This housing hangs under a tilting cradle and holds the roll motor's fixed half. Levels are measured down from the cradle's mounting face.

- At 0: the floor of a 348 mm register, 3 mm deep, with eight M6 tapped holes on a 308 mm circle.
- 27 to 47: a stator, 290 mm outside, to be bonded in from below. Its windings, 280 mm across, rise to 15.
- At 62: a 319 mm sensor plate and a brake carrier, with eight M6 screws and two 5 mm dowels on a 306 mm circle. Both are notched at 0° and 180°, 48 mm wide from 122 mm outwards, for the cables and for an M5 earth screw in this housing, 154 mm from the axis at 0°.
- At 123: a closing plate with eight M6 screws on a 333 mm circle. Plate and balance weights are 38 kg.

Four cables of up to 6 mm come down from the cradle at three places, 154 mm from the axis at -6°, 6° and 174°; the two thinnest share the first. The cradle tilts 90° each way, and motor and brake each turn with up to 60 N m. Our lathe stops at 300 mm. Twenty a year.

The register makes this about 350 mm across, too wide for our lathe. I sand-cast it in A356 with a cored inside, heat-treat it, and bore and face it on the mill.

The inside steps outwards from the top, so everything goes in from below: 283 mm round the windings, 290.15 mm for the bonded stator, then 321 mm for the sensor plate. The step between the last two, 62 mm down, is the face that plate and brake screw to. The upper wall is about 30 mm thick round the stator. The skirt thins to about 13 mm, enough for the closing plate's M6 threads.

Eight M6 screws run up through the thick wall, with their heads sunk 6.4 mm so that the sensor plate lies flat. A 347.85 mm spigot centres the drum on the cradle. Three 11 mm holes take the cables. The outside keeps its 1° of casting draft and is painted.

The model, in CadQuery:

```python
"""Drum. z points up from where the cradle's axes meet; the register's floor, level 0 in the brief, is at z = -82."""

import math
import cadquery as cq

THREAD_PITCH = {3: 0.5, 4: 0.7, 5: 0.8, 6: 1, 8: 1.25, 10: 1.5, 12: 1.75, 16: 2}
CLEARANCE = {3: 3.4, 4: 4.5, 5: 5.5, 6: 6.6, 8: 9, 10: 11, 12: 13.5}
COUNTERBORE = {3: 6.5, 4: 8, 5: 10, 6: 11, 8: 15, 10: 18, 12: 20}
DRAFT = 1
WIDE_SLIP = 0.15  # play of the spigot in its register, taken off the spigot
STATOR_BOND = 0.15


def polar(r, angle):
    return r * math.cos(math.radians(angle)), r * math.sin(math.radians(angle))


def ring(count, circle, start=0):
    return [polar(circle / 2, start + k * 360 / count) for k in range(count)]


def below(z):
    return cq.Workplane(cq.Plane((0, 0, z), (1, 0, 0), (0, 0, -1)))


def flipped(spots):
    """The same places, seen from below."""
    return [(x, -y) for x, y in spots]


def lean(height):
    return height * math.tan(math.radians(DRAFT))


def drill_point(d, angle=118):
    return d / 2 / math.tan(math.radians(angle / 2))


def blind(d, depth, pilot_width, pilot_depth):
    """The room of a blind hole with its drilled pilot, down from the origin."""
    drilled = (
        cq.Workplane("XZ")
        .polyline([
            (0, 0),
            (pilot_width / 2, 0),
            (pilot_width / 2, -pilot_depth),
            (0, -pilot_depth - drill_point(pilot_width)),
        ])
        .close()
        .revolve(360, (0, 0), (0, 1))
    )
    return drilled.union(cq.Workplane("XY").circle(d / 2).extrude(-depth)).val()


def tapped(m, depth):
    """The drill goes three pitches past the thread."""
    pitch = THREAD_PITCH[m]
    return blind(m, depth, m - pitch, depth + 3 * pitch)


def reamed(d, depth):
    return blind(d, depth, d - 0.2, depth)


DRUM_EARTH = (154, 0)
MOTOR_OD = 290
MOTOR_LOW = -199
MOTOR_RIM = 283
STATOR_SEAT = MOTOR_OD + STATOR_BOND
ROLL_STACK = 20
PLATE_TOP = -214
PLATE_T = 6
PLATE_DOWEL_D = 5
PLATE_DOWEL_L = 16
PLATE_BOLTS = ring(4, 306, 45)
PLATE_DOWELS = ring(2, 306, 90)
CARRIER_BOLTS = ring(4, 306, 55)
CRADLE_LOW = -85
DRUM_D, DRUM_LOW, DRUM_PILOT, DRUM_PILOT_H = 352, -205, 348, 3
DRUM_ROOM, DRUM_BOLTS, DRUM_WAY, DRUM_WAYS = 321, ring(8, 308, 22.5), 11, [polar(154, a) for a in (-6, 6, 174)]
BALLAST_BOLTS = ring(8, 333, 22.5)
PLATTER_Z = 70
DRUM_TOP = CRADLE_LOW + DRUM_PILOT_H
DRUM_STEP = PLATTER_Z + PLATE_TOP
DRUM_STATOR = PLATTER_Z + MOTOR_LOW + ROLL_STACK


def drum_radius(z):
    """The drum's outside, which keeps its draft."""
    return DRUM_D / 2 - lean(DRUM_TOP - z)


pilot = DRUM_PILOT - WIDE_SLIP
profile = [
    (DRUM_ROOM / 2, DRUM_LOW),
    (drum_radius(DRUM_LOW), DRUM_LOW),
    (drum_radius(CRADLE_LOW - 0.5), CRADLE_LOW - 0.5),
    (pilot / 2, CRADLE_LOW - 0.5),
    (pilot / 2, DRUM_TOP - 0.5),
    (pilot / 2 - 0.5, DRUM_TOP),
    (MOTOR_RIM / 2, DRUM_TOP),
    (MOTOR_RIM / 2, DRUM_STATOR),
    (STATOR_SEAT / 2, DRUM_STATOR),
    (STATOR_SEAT / 2, DRUM_STEP + 1),
    (STATOR_SEAT / 2 + 1, DRUM_STEP),
    (DRUM_ROOM / 2, DRUM_STEP),
]

plate_thread = tapped(6, 13)
dowel_hole = reamed(PLATE_DOWEL_D, PLATE_DOWEL_L - PLATE_T + 1)
earth_thread = tapped(5, 13)

result = (
    cq.Workplane("XZ")
    .polyline(profile)
    .close()
    .revolve(360, (0, 0), (0, 1))
    .copyWorkplane(below(DRUM_STEP))
    .pushPoints(DRUM_BOLTS)
    .cboreHole(CLEARANCE[6], COUNTERBORE[6], 6.4, DRUM_TOP - DRUM_STEP)
    .copyWorkplane(below(DRUM_STEP))
    .pushPoints(flipped(DRUM_WAYS))
    .hole(DRUM_WAY, DRUM_TOP - DRUM_STEP)
    .copyWorkplane(below(DRUM_STEP))
    .pushPoints(PLATE_BOLTS + flipped(CARRIER_BOLTS))
    .cutEach(lambda loc: plate_thread.moved(loc), True)
    .copyWorkplane(below(DRUM_STEP))
    .pushPoints(PLATE_DOWELS)
    .cutEach(lambda loc: dowel_hole.moved(loc), True)
    .copyWorkplane(below(DRUM_STEP))
    .pushPoints([DRUM_EARTH])
    .cutEach(lambda loc: earth_thread.moved(loc), True)
    .copyWorkplane(below(DRUM_LOW))
    .pushPoints(BALLAST_BOLTS)
    .cutEach(lambda loc: plate_thread.moved(loc), True)
)
```
